- Keeps a toothed belt from running off the side of a small pulley.
- Datum: the pulley's axis and the end face of its teeth.
- Pulley: 30.7 mm over the teeth, 26.7 mm at the groove floors. Beyond the teeth it has a seat 26.06 mm in diameter and 2 mm long, whose outer 0.45 mm can be rolled outward as a lip.
- The belt's back runs 17.05 mm from the axis.
- The finished pulley must pass endwise through a 40 mm bore.
- Up to 3,000 rpm, with light side rubbing from the belt.
- 4,800 a year: six to a unit, on three pulleys.

At 38 mm the flange stands about 2 mm above the belt's back and still passes the 40 mm bore with 1 mm all round.

Its belt side is flat to 33 mm in diameter, just beyond the teeth. From there it leans away by 0.5 mm, so a wandering belt meets a slope and is led back without catching an edge.

The 26 mm bore presses onto the seat with 0.06 mm of interference. That seat lies below the groove floors, so no groove breaks into it, and the flange beds on the ends of the teeth. Both ends of the bore have a 0.5 mm lead-in. One eases pressing and the other receives the rolled lip.

A plain ring 2 mm thick suits turning from 6061 bar, with the belt side faced in a collet.

The part in CadQuery (millimetres):

```python
"""Pulley flange."""

import cadquery as cq

LEAD_IN = 0.5
FLANGE_D = 38
FLANGE_T = 2
FLANGE_BORE = 26


def bore_side(d, low, high):
    """(r, z) of a bore with a lead-in at both ends, from the top down."""
    return [(d / 2 + LEAD_IN, high), (d / 2, high - LEAD_IN), (d / 2, low + LEAD_IN), (d / 2 + LEAD_IN, low)]


FLANGE_PROFILE = [(FLANGE_D / 2 - 2.5, 0), (FLANGE_D / 2, 0.5), (FLANGE_D / 2, FLANGE_T - 0.2), (FLANGE_D / 2 - 0.2, FLANGE_T)]

result = (
    cq.Workplane("XZ")
    .polyline(FLANGE_PROFILE + bore_side(FLANGE_BORE, 0, FLANGE_T))
    .close()
    .revolve(360, (0, 0, 0), (0, 1, 0))
)
```
